- Inner sheet of a robot's bin lid: it presses on the seal and takes the hinges, lifting lever and lock striker.
- Datum: the bin's centre; x sideways, y toward the user, mm.
- It is bonded under an outer aluminium sheet, 405 wide, from y −156 to 154. That sheet's underside is level up to y −70, then curves down at radius 400.5. No fixing may show on it, except a knob at y 136.
- When shut, the outer sheet is 0.5 above a band round the bin, whose inside is 390 × 360 with R120 corners. Where y is below −110, a guard fills the band to 1 below its top, but for an opening 384 wide, from y −153, with R109 corners.
- The foam seal's outline is 268 × 245, centred at y −10.5.
- Holes of 4.5 in the neighbours: hinge leaves (±79.3/±94.3, −143.5); lever (−166, −99/−79); striker (−18, 136). An M4 screw holds the knob through the striker.
- A 100 N pull at the open lid's edge puts 32 N m on the lever.
- Hands take the lid by its edge. 200 a year.

The lid needs screw points below and a clean face above. So this sheet carries seven flush M4 studs, and the outer sheet, bonded over it, hides their heads. A 4.5 mm hole passes the knob's screw.

It is 2 mm aluminium, laser-cut and rolled to the outer sheet's curve, then powder-coated. Two bonded sheets make 4 mm. The lever's 32 N m must spread over 80 mm of width to stay at 32,000 / (80 × 4²/6) = 150 MPa; that is to be tested.

Its underside hangs 1.5 mm below the band's top, so the panel must drop inside the band. At 380 mm wide it has 5 mm on each side. Its front edge and front corners dip 0.5 mm into the guard's opening, with 2 mm of play. From y −151 to 146 it covers the whole seal and leaves about 7 mm from the hinge studs' centres to the front edge. The corner radii, 107 in front and 86 behind, keep the lever's outer stud about 7 mm from the edge.

The edges are brushed by hand to R0.3, because fingers reach them.

The model, in CadQuery:

```python
"""Lid panel, as it lies when shut. z runs from the level top of the band round the bin, here called the rim."""

import math
import cadquery as cq

CLEAR = {3: 3.4, 4: 4.5, 5: 5.5, 6: 6.6, 8: 9}
BUMPER_R = 250
END_FLOAT = 0.3
BUSH_FLANGE = 1
ARCH_Y, ARCH_R = -70, 400  # the rim is level in front of ARCH_Y and curves down behind it
LID_T = 2
LID_GAP = 0.5
LID_PANEL = (380, -151, 146, (107, 86))
KNOB_Y = 136
HINGE_Y = -164
HINGE_X = 52.5
HINGE_W = 36
LEAF_W = 30
LEAF_STUDS = (15, 20.5)
CRANK_X = -148
LEVER_STUDS = (18, (65, 85))
STRIKER_STUD = -18
SIDES = (1, -1)


def holes(d, points, plane="XY", depth=10):
    return cq.Workplane(plane).pushPoints(points).circle(d / 2).extrude(depth, both=True)


def arched(plan, lift, t):
    """A sheet with that plan, bent to the rim's profile, its underside so far above the rim."""
    r = ARCH_R + lift
    middle, end = [(r * math.cos(math.radians(a)), r * math.sin(math.radians(a))) for a in (65, 40)]
    level = (
        cq.Workplane("YZ")
        .polyline([(-BUMPER_R, lift), (ARCH_Y, lift), (ARCH_Y, lift + t), (-BUMPER_R, lift + t)])
        .close()
        .extrude(BUMPER_R, both=True)
    )
    arch = (
        cq.Workplane("YZ", origin=(0, ARCH_Y, -ARCH_R))
        .moveTo(0, 0)
        .lineTo(0, r)
        .threePointArc(middle, end)
        .close()
        .extrude(BUMPER_R, both=True)
    )
    # the curved part is thickened from its underside, so that its edges are square to it
    skin = plan.intersect(arch).faces(">Z").val()
    return plan.intersect(level).union(cq.Workplane(obj=skin.thicken(t)))


def lid_plan(w, front, back, radii):
    """The lid's outline as an upright block, tall enough to hold the whole arch."""
    return (
        cq.Workplane("XY", origin=(0, (front + back) / 2, -ARCH_R))
        .rect(w, back - front)
        .extrude(2 * ARCH_R)
        .edges("|Z").edges("<Y").fillet(radii[0])
        .edges("|Z").edges(">Y").fillet(radii[1])
    )


LEAF_X = HINGE_X + HINGE_W / 2 + BUSH_FLANGE + END_FLOAT + LEAF_W / 2
LID_STUDS = [
    *[(s * LEAF_X + i * LEAF_STUDS[0] / 2, HINGE_Y + LEAF_STUDS[1]) for s in SIDES for i in SIDES],
    *[(CRANK_X - LEVER_STUDS[0], HINGE_Y + y) for y in LEVER_STUDS[1]],
]
KNOB_ANGLE = math.asin((KNOB_Y - ARCH_Y) / ARCH_R)
KNOB_PLACE = cq.Plane(
    origin=(
        0,
        ARCH_Y + (ARCH_R + LID_GAP) * math.sin(KNOB_ANGLE),
        -ARCH_R + (ARCH_R + LID_GAP) * math.cos(KNOB_ANGLE),
    ),
    xDir=(1, 0, 0),
    normal=(0, math.sin(KNOB_ANGLE), math.cos(KNOB_ANGLE)),
)

panel = (
    arched(lid_plan(*LID_PANEL), LID_GAP - LID_T, LID_T)
    .cut(holes(CLEAR[4], [(0, 0)], KNOB_PLACE))
    .cut(holes(4, LID_STUDS))  # flush studs M4
    .cut(holes(4, [(STRIKER_STUD, 0)], KNOB_PLACE))
)

result = panel
```
